**Upright of a sensor arch on a test rover**
- Datum: top of the deck's side rail, 20 mm wide with a T-slot, on which it stands.
- Crossbars 20 mm square meet its inner side at heights of 472 and 749 mm. A flat rail 40 mm wide meets it at 965. Two gussets hold that rail, one on the upright's front and one on its rear, each by five M5 in a line from 857 to 965 mm.
- A satellite antenna's seat reaches over its top at 975 mm and is screwed to its outer side by two M5, 20 mm apart.
- Braces meet its front at 513 mm and its rear at 773 mm.
- Load: a sideways jolt of 30 N at the top; the braces give no help in that direction. It should move no more than 15 mm.
- Crossbars and cables get moved between campaigns.
- 4 a year; sun and dust.

So many things meet this upright, and move later, that drilled holes would soon be in the wrong place. Slotted profile has a fixing at every height. I take 20 x 40 in 6063-T6, sawn to 975 mm from anodised stock, with no holes or threads.

The 40 mm side runs along the vehicle. It gives two slots, 20 mm apart, on the outer side for the antenna seat and on the inner side for the bars. The narrow faces, with one slot each, take the braces, the gussets and the foot's brackets.

Sideways only the 20 mm depth works, with a second moment of about 13 000 mm⁴. If the top corner gives no help, 30 N x 975 mm = 29 N m bends the foot to 22 MPa, and the top moves 30 x 975³/(3 x 69 000 x 13 000) = 10 mm. The joints add some give, which has to be tested.

The model, in OpenSCAD:

```openscad
// Post.

$fn = 96;

POST_L = 975;
eps = 0.01;
SLOT = [[3.1, -eps], [3.1, 1.8], [5.5, 1.8], [5.5, 3.4], [2.8, 6.1]];  // half width, depth
CORE_D = 4.2;
PROFILE_EDGE = 0.8;
PROFILE_HOLLOW = [[2.7, -8.2], [2.7, -6.2], [6.1, -2.8], [6.1, 2.8], [2.7, 6.2], [2.7, 8.2]];
profile_cores = [-10, 10];
width = 40;
height = 20;

// One slot, open at y = 0 and going in along +y.
module slot() {
    polygon(concat(
        [for (p = SLOT) [-p[0], p[1]]],
        [for (i = [len(SLOT) - 1 : -1 : 0]) SLOT[i]]
    ));
}

// The section of a slotted profile, 40 wide and 20 high.
module profile_outline() {
    difference() {
        hull() {
            square([width - 2 * PROFILE_EDGE, height], center = true);
            square([width, height - 2 * PROFILE_EDGE], center = true);
        }
        for (turn = [0, 180]) rotate(turn) {
            for (x = profile_cores) translate([x, -height / 2]) slot();
            rotate(90) translate([0, -width / 2]) slot();
        }
    }
}

linear_extrude(height = POST_L)
    difference() {
        profile_outline();
        for (x = profile_cores) translate([x, 0]) circle(d = CORE_D);
        polygon(concat(PROFILE_HOLLOW, [for (p = PROFILE_HOLLOW) -p]));
    }
```
